A rotary air coupling under a robot's wrist has an outer ring that must not turn with the tool. Its 8 mm pin stands parallel to the last joint's axis, 70 mm from it, and this part holds that pin to the wrist housing. The housing is a painted barrel of 104 mm diameter; only a 12 mm wide band of it, centred 49 mm from the wrist's cross axis, is thick enough for M4 threads. A plastic guard encloses everything at 87 mm from the joint's axis. Hose drag pushes the pin sideways with up to 50 N, and the pin must slide in lengthwise when the coupling is fitted. 150 a year.

Lying on a round barrel, the part needs a curved inside, but its screw heads need flats. A corner cut from a hexagon gives both: a 52 mm radius inside, and two flat faces 60 mm from the axis, square to screws set 30° either side of the pin.

The whole outline can be cut from 12 mm plate of 6061 by laser, and 12 mm just covers the band that takes threads. Two 4.5 mm cross holes and the pin's hole are then drilled in a jig.

A rounded nose, 20 mm wide, reaches out to the pin and ends 80 mm from the axis, inside the guard. Its 8.3 mm hole lets the pin slide in and leaves almost 6 mm of metal on each side, far more than 50 N asks. With 8 mm under each screw head the saddle stays stiff.

The part in build123d (millimetres):

```python
"""Swivel saddle. A corner of a hexagon, so that each screw's head has a flat; it lies on the J6 housing's barrel."""

import math
from collections import namedtuple
from dataclasses import dataclass
from build123d import *

CLEAR = {3: 3.4, 4: 4.5, 5: 5.5, 6: 6.6, 8: 9, 10: 11, 12: 13.5, 16: 18}
DOWN = (Align.CENTER, Align.CENTER, Align.MAX)


def tan(degrees):
    return math.tan(math.radians(degrees))


def radial(count, diameter, z, start=0):
    """Places round a cylinder, looking outward."""
    return [Rot(0, 0, start + 360 * k / count) * Pos(diameter / 2, 0, z) * Rot(0, 90, 0) for k in range(count)]


def lifted(places, height):
    return [p * Pos(0, 0, height) for p in places]


Holes = namedtuple("Holes", "places d depth tap pitch thread sink ream through", defaults=(0, 0, 0, 0, False, False))


def drilled(places, d, depth):
    return Holes(places, d, depth, through=True)


def drill(*patterns):
    """Cuts hole patterns in the part being built."""
    for holes in patterns:
        with BuildPart(mode=Mode.PRIVATE) as tool:
            with Locations((0, 0, 0.5)):
                Cylinder(holes.d / 2, holes.depth + 0.5, align=DOWN)
                if holes.tap:
                    Cylinder(holes.tap / 2, holes.thread + 0.5, align=DOWN)
                if holes.sink:
                    Cone(0, holes.sink / 2 + 0.5, holes.sink / 2 + 0.5, align=DOWN)
            if holes.ream and not holes.through:
                with Locations((0, 0, -holes.depth)):
                    Cone(0, holes.d / 2, 0.3 * holes.d, align=DOWN)
        add([p * tool.part for p in holes.places], mode=Mode.SUBTRACT)


def both(value):
    return -value, value


Gear = namedtuple("Gear", "ratio rated peak od flange pcd screws m body depth out_z length bore shaft "
                          "out_d out_pcd out_screws out_m in_d in_pcd in_m grams average", defaults=(0,))
Motor = namedtuple("Motor", "od stack winding gap_d bore rim slots poles torque rpm amps grams")
Brake = namedtuple("Brake", "od length torque grams")
Track = namedtuple("Track", "pairs pole od reader")  # of an encoder ring: pole pairs, their width, outside, radius of its reader
Carrier = namedtuple("Carrier", "bore leg bearing pad")  # between its legs, their width; bore, outside and width; middle, width and length
Tail = namedtuple("Tail", "name journal seat end flats bore tube tube_wall output_track motor_track board posts header carrier bundle")
SMALL = Tail("small", journal=20, seat=32, end=19, flats=18, bore=16, tube=15, tube_wall=1,
             output_track=Track(32, 1.28, 30, 11.2), motor_track=Track(64, 1.28, 56, 24.3), board=76, posts=67, header=27,
             carrier=Carrier(59, 24, (15, 21, 4), (-12.5, 7, 28)), bundle=6)
WRIST_BRAKE = Brake(56, 15.5, 1.2, (190, 25))
BEARING_WIDTH = 7
FLAT_PLAY = 0.2  # off the shaft's flats, so that the brake's hub floats on them
SHIELD_PLATE, SHIELD_PILOT, SHIELD_BOSS = 7.5, 2.5, 2  # the boss centres the board carrier
ENCODER_ROOM, ENCODER_GAP = 14.5, 1.4  # brake to board; rings to board, which leaves 0.5 over the readers
BOARD, BOARD_SPACER, CARRIER_FLOOR = 1.6, 3, 6  # a board stands on spacers on each side of the carrier's floor
BOARD_GAP = CARRIER_FLOOR + 2 * BOARD_SPACER
RUN_GAP = 1  # between two links


@dataclass(frozen=True)
class Size:
    """One size of joint, and the stations of its stack."""

    name: int | str
    shell: float  # across the housing
    gear: Gear
    motor: Motor
    brake: Brake
    tail: Tail
    sleeve: float  # across the motor sleeve's pilot
    lip: float  # thickness of its flange
    shield_m: int
    flange_screw: int  # lengths
    rotor_screw: int
    sensor_screw: int
    sensor_d: float
    sensor_t: float
    window: tuple  # middle diameter, width and corner radius of the windows between the sensor's spokes
    spoke: float
    rim_screws: int
    rim_m: int
    lead_hole: float = 8  # in the sleeve, for the phase leads
    lead_groove: float = 0  # in sleeve and end shield, where the housing's throat leaves the phase leads no room
    kin: "Size" = None  # the size whose end shield, board carrier, seal and band it shares
    twin: "Size" = None  # the size whose reducer and motor it shares
    spindle: float = 0  # height of the rim of a spindle, where one is screwed on over the reducer's flange

    label = property(lambda s: f"{s.name} long" if s.twin else s.name)
    face = property(lambda s: s.gear.out_z - 3 + s.spindle)  # the housing's front face
    seal_z = property(lambda s: s.gear.flange + s.spindle)
    clamped = property(lambda s: s.gear.flange + s.spindle / 2)  # under the flange screws' heads
    mouth = property(lambda s: s.face + RUN_GAP)  # where sensor and next link begin
    sensor_top = property(lambda s: s.mouth + s.sensor_t)
    rim_row = property(lambda s: (s.sensor_t - 1) / 2)  # the radial screws, from the mouth
    rim_play = property(lambda s: round(s.sensor_d / 1600, 2))  # the screws draw the socket onto the rim
    rim_length = property(lambda s: 2 * s.rim_m + (4 if s.spindle else 2))  # longer in an aluminium hub
    register = property(lambda s: s.window[0] - s.window[1] - 4)  # the sensor lies on the reducer by its hub only
    half_step = property(lambda s: 180 / s.gear.screws)
    input_z = property(lambda s: s.gear.out_z + 1 - s.gear.length)
    drum_z = property(lambda s: s.input_z - s.rotor_screw + 4)
    stack_z = property(lambda s: s.drum_z + 2.5)  # rear face of the laminations
    lead_z = property(lambda s: s.stack_z - s.motor.winding / 2 - 2)
    sleeve_end = property(lambda s: s.stack_z - s.motor.winding - 7)
    sleeve_rear = property(lambda s: s.motor.od + 2 * s.shield_m + 8)
    shield_pcd = property(lambda s: s.motor.od + s.shield_m + 3)
    shield_pilot = property(lambda s: s.motor.od - 2 * (s.motor.rim - 1))
    bearing_z = property(lambda s: s.sleeve_end + SHIELD_PILOT - BEARING_WIDTH)
    brake_z = property(lambda s: s.sleeve_end - SHIELD_PLATE)
    shaft_flats = property(lambda s: s.tail.flats - FLAT_PLAY)
    brake_end = property(lambda s: s.brake_z - s.brake.length)
    encoder_z = property(lambda s: s.brake_end - ENCODER_ROOM)  # front faces of the two boards
    drive_z = property(lambda s: s.encoder_z - BOARD - BOARD_GAP)
    ring_z = property(lambda s: s.encoder_z + ENCODER_GAP)  # faces of the two encoder rings
    carrier_foot = property(lambda s: s.brake_z + SHIELD_BOSS)
    carrier_floor = property(lambda s: s.encoder_z - BOARD - BOARD_SPACER)
    carrier_back = property(lambda s: s.carrier_floor - CARRIER_FLOOR)


S25 = Size(25, 124, Gear(100, 67, 157, 115, 9, 102, 12, 4, 90, 27.5, 21, 55.5, 29, 35, 76, 57, 12, 4, 42, 35.5, 3, (1428, 420, 200)),
           Motor(70, 18, 5, 51, 40, 2, 18, 20, 1.25, 3000, 9, (270, 112)), WRIST_BRAKE, SMALL,
           sleeve=94, lip=4, shield_m=3, flange_screw=20, rotor_screw=30, sensor_screw=14,
           sensor_d=112, sensor_t=12, window=(78, 10, 2.2), spoke=2.5, rim_screws=12, rim_m=4)
S20 = Size(20, 104, Gear(100, 40, 82, 95, 8, 84, 12, 3, 74, 25.5, 19, 51.5, 21, 26, 62, 46, 8, 4, 34, 27.5, 3, (938, 276, 120)),
           Motor(60, 10, 4.5, 43, 33, 1.8, 18, 20, 0.5, 3000, 5, (138, 54)), WRIST_BRAKE, SMALL,
           sleeve=78, lip=3, shield_m=3, flange_screw=16, rotor_screw=20, sensor_screw=14,
           sensor_d=92, sensor_t=12, window=(64, 8, 2.2), spoke=1.5, rim_screws=6, rim_m=4, lead_groove=4)
Mouth = namedtuple("Mouth", "bore depth throat land")  # a machined bore, and the narrower ring behind its floor
Shape = namedtuple("Shape", "barrel crown branch blend")  # (radius, station) rows; crown: station, tilt, edge radius
Housing = namedtuple("Housing", "shape wall seam holds takes socket spigot")
J6_HOUSING = Housing(Shape([(52, 74), (52, -20), (52, -45), (51, -68), (48, -88), (44, -104), (37, -122)], (-112, 10, 10),
                           [(62, 107), (62, 94), (58, 72), (51, 42), (43, 0)], 8),
                     4, (-70, 10), holds=S20, takes=None, socket=S25, spigot=None)


def cartridge_mouth(s):
    return Mouth(s.gear.od + 1, s.face + s.lip, s.sleeve, 2 * s.gear.m + 6)


def sensor_mouth(s):
    return Mouth(s.sensor_d, s.sensor_t, s.sensor_d - 8, 5)


def front_mouth(h):
    return cartridge_mouth(h.holds) if h.holds else sensor_mouth(h.takes)


def ring_station(h):
    """The middle of the thick ring that carries a housing's cartridge."""
    mouth = front_mouth(h)
    return h.shape.barrel[0][1] - mouth.depth - mouth.land / 2


def saddle_places():
    return [radial(1, S20.shell, ring_station(J6_HOUSING), 180 + turn)[0] for turn in both(SADDLE_SPREAD)]


TORQUE_PIN_X = -70
TORQUE_PIN = 8
SADDLE_T, SADDLE_WALL, SADDLE_SPREAD = 12, 8, 30  # the saddle holds that pin to the J6 housing
SADDLE_Z = ring_station(J6_HOUSING) - SADDLE_T / 2
SADDLE_HOLES = [drilled([Pos(TORQUE_PIN_X, 0, SADDLE_Z + SADDLE_T)], TORQUE_PIN + 0.3, SADDLE_T),
                drilled(lifted(saddle_places(), SADDLE_WALL), CLEAR[4], SADDLE_WALL + 1)]

r = S20.shell / 2
with BuildPart() as saddle:
    with BuildSketch(Plane.XY.offset(SADDLE_Z)) as outline:
        RegularPolygon(r + SADDLE_WALL, 180 // SADDLE_SPREAD, major_radius=False)
        Polygon((0, 0), *[(-2 * r, y) for y in both(2 * r * tan(SADDLE_SPREAD + 9))[::-1]], align=None, mode=Mode.INTERSECT)
        SlotCenterPoint((-r, 0), (TORQUE_PIN_X, 0), 2.5 * TORQUE_PIN)
        Circle(r, mode=Mode.SUBTRACT)
        fillet([v for v in outline.vertices() if v.X > TORQUE_PIN_X + 1], 2)
    extrude(amount=SADDLE_T)
    drill(*SADDLE_HOLES)

result = saddle.part
```
